This member stiffens a quadcopter, running through its centre under two opposite arms. Radii r are from the craft's axis, heights from the arms' underside.

1. At the centre a 2 mm thick member crosses at 90 degrees, solid from −5.9 to +3 mm.
2. A 2 mm deck lies at −2 to 0, out to r 49, with a 22 mm eye and slots 7.6 x 2.2 mm at r 32.
3. M3 studs at r 21.6 reach down to −6 and must be held.
4. Each arm, 2 mm thick, has a 2.2 mm slot from r 116.5 to 146.8. Hold it down beyond r 146; it may slide in 16 mm.
5. Two guard spokes, 4 mm together, lie under the arm from r 146.
6. Leg screws, M3: r 90 at −7, r 139 at −8.
7. Loads: 50 N up at r 116, at one end; 6.4 N lift at r 146.
8. Keep above −13 at r 80 to 85 (lamps) and −17 inside them (a ribbon cable).
9. 1,500 a year.

A foot load of 50 N at r 116 bends the middle most, so the plate stands on edge. It is 2 mm G10 laminate, routed.

The lamps allow less than 13 mm of depth, so the rib is 12 mm deep. Inside r 34 a keel adds 4 mm, and a hump rises through the deck's eye. That leaves 8.9 mm under the halving slot: 50 × 116 / (2 × 8.9²/6) = 220 MPa, against about 340 MPa at break.

Side-loaded pockets hold an M3 nut under each stud, with 9.3 mm of rib below. Tabs 6 mm long locate the deck.

Each end forms a mouth 6.5 mm high, which takes the arm and both spokes, 6 mm in all, with 0.5 mm of play. The hook above it reaches to r 161 and passes through the arm's slot. Round reliefs clear the mouth's inner corners, which a cutter cannot make square.

The part in FreeCAD (millimetres):

```python
"""Lower rib, drawn flat: x is the radius r and y is up, with the arms' underside at y = 12.

RIB_Z and the second figures in LEG_SCREWS are heights above the floor, where y = 0 lies at 65.
"""

import math
import FreeCAD as App
import Part
from FreeCAD import Vector

SHEET = 2
ROUTED_PLAY, CUT_PLAY = 0.2, 0.3
SLOT = SHEET + ROUTED_PLAY
M3_CLEAR = 3.2
ROUTED_R = 0.8
RELIEF_INSET = 0.5
RIB_Z, RIB_H = 65, 12
HOOK_HEEL, HOOK_THROAT, HOOK_TIP, HOOK_H = 138, 146, 161, 7
JAW_TIP = 152
TAB_R, TAB_L = 32, 6
HUMP_FOOT, HUMP_TOP, HUMP_H = 10, 7, 5  # the ribs rise through the deck where they are halved
KEEL_FLAT, KEEL_END, KEEL_H = 27, 34, 4  # leaves about 9 mm of rib at the nut pockets and the halving slot
HALVING_Y, HALVING_OVERCUT = (RIB_H - SHEET + HUMP_H - KEEL_H) / 2, 0.6
DECK_R = 49
STACK_PITCH = 30.5  # standard flight controller pattern
STACK_R = STACK_PITCH / math.sqrt(2)
NUT_POCKET, NUT_SHOULDER = (5.7, 3.1), 1.6
LEG_SCREWS = [(90, 70), (139, 69)]


def upright_edges(shape, *points):
    middles = [Vector(x, y, SHEET / 2) for x, y in points]
    return [e for e in shape.Edges if any(e.CenterOfMass.distanceToPoint(m) < 0.01 for m in middles)]


def outline(points):
    corners = [Vector(x, y, 0) for x, y in points]
    return Part.Face(Part.makePolygon(corners + corners[:1]))


def line(start, end):
    return Part.LineSegment(Vector(*start), Vector(*end)).toShape()


def arc(start, middle, end):
    return Part.Arc(Vector(*start), Vector(*middle), Vector(*end)).toShape()


slot_from_top = True

seat, jaw, hook = RIB_H - SHEET, RIB_H - 2 * SHEET - CUT_PLAY, RIB_H + SLOT
step = DECK_R + 1
tab_in, tab_out = TAB_R - TAB_L / 2, TAB_R + TAB_L / 2
crown, nose = (HOOK_HEEL + 3, hook + HOOK_H), (HOOK_TIP, hook + 3)
keel = [(0, -KEEL_H), (KEEL_FLAT, -KEEL_H), (KEEL_END, 0)]
hump = [(HUMP_FOOT, seat), (HUMP_TOP, seat + HUMP_H), (0, seat + HUMP_H)]

half = outline([*keel, (JAW_TIP, 0), (JAW_TIP, jaw), (HOOK_THROAT, jaw), (HOOK_THROAT, hook), (HOOK_TIP, hook), nose, crown,
                (HOOK_HEEL, hook + 1), (HOOK_HEEL, RIB_H), (step, RIB_H), (step, seat),
                (tab_out, seat), (tab_out, RIB_H - ROUTED_PLAY), (tab_in, RIB_H - ROUTED_PLAY), (tab_in, seat), *hump])
half = half.extrude(Vector(0, 0, SHEET))
half = half.makeFillet(5, upright_edges(half, (JAW_TIP, 0), crown, *keel[1:]))
half = half.makeFillet(2, upright_edges(half, nose, hump[1]))
half = half.makeFillet(ROUTED_R, upright_edges(half, (HOOK_HEEL, RIB_H), (step, seat), hump[0]))

for x, y in [(HOOK_THROAT + RELIEF_INSET, jaw + RELIEF_INSET), (HOOK_THROAT + RELIEF_INSET, hook - RELIEF_INSET),
             (tab_in - RELIEF_INSET, seat + RELIEF_INSET), (tab_out + RELIEF_INSET, seat + RELIEF_INSET)]:
    half = half.cut(Part.makeCylinder(ROUTED_R, SHEET, Vector(x, y, 0)))

# The cutter runs out sideways, so that the nut bears on the whole of both shoulders.
left, right = STACK_R - NUT_POCKET[0] / 2, STACK_R + NUT_POCKET[0] / 2
top = seat - NUT_SHOULDER
bottom = top - NUT_POCKET[1]
bulge = ROUTED_R * (1 - math.sqrt(0.5))
pocket = Part.Wire([
    line((left + ROUTED_R, bottom), (right - ROUTED_R, bottom)),
    arc((right - ROUTED_R, bottom), (right - bulge, bottom + bulge), (right, bottom + ROUTED_R)),
    line((right, bottom + ROUTED_R), (right, top - 2 * ROUTED_R)),
    arc((right, top - 2 * ROUTED_R), (right + ROUTED_R, top - ROUTED_R), (right, top)),
    line((right, top), (left, top)),
    arc((left, top), (left - ROUTED_R, top - ROUTED_R), (left, top - 2 * ROUTED_R)),
    line((left, top - 2 * ROUTED_R), (left, bottom + ROUTED_R)),
    arc((left, bottom + ROUTED_R), (left + bulge, bottom + bulge), (left + ROUTED_R, bottom)),
])
half = half.cut(Part.Face(pocket).extrude(Vector(0, 0, SHEET)))
half = half.cut(Part.makeBox(M3_CLEAR, 2 * SHEET, SHEET, Vector(STACK_R - M3_CLEAR / 2, top - SHEET, 0)))

for r, z in LEG_SCREWS:
    half = half.cut(Part.makeCylinder(M3_CLEAR / 2, SHEET, Vector(r, z - RIB_Z, 0)))

rib = half.fuse(half.mirror(Vector(0, 0, 0), Vector(1, 0, 0))).removeSplitter()

halving_l = 2 * (RIB_H + HALVING_OVERCUT)
halving_y = HALVING_Y + (RIB_H if slot_from_top else -RIB_H)
low, high = halving_y - halving_l / 2, halving_y + halving_l / 2
halving = Part.makeBox(SLOT, halving_l, SHEET, Vector(-SLOT / 2, low, 0))
halving = halving.makeFillet(ROUTED_R, upright_edges(halving, (-SLOT / 2, low), (SLOT / 2, low), (-SLOT / 2, high), (SLOT / 2, high)))

result = rib.cut(halving).removeSplitter()
Part.show(result)
```
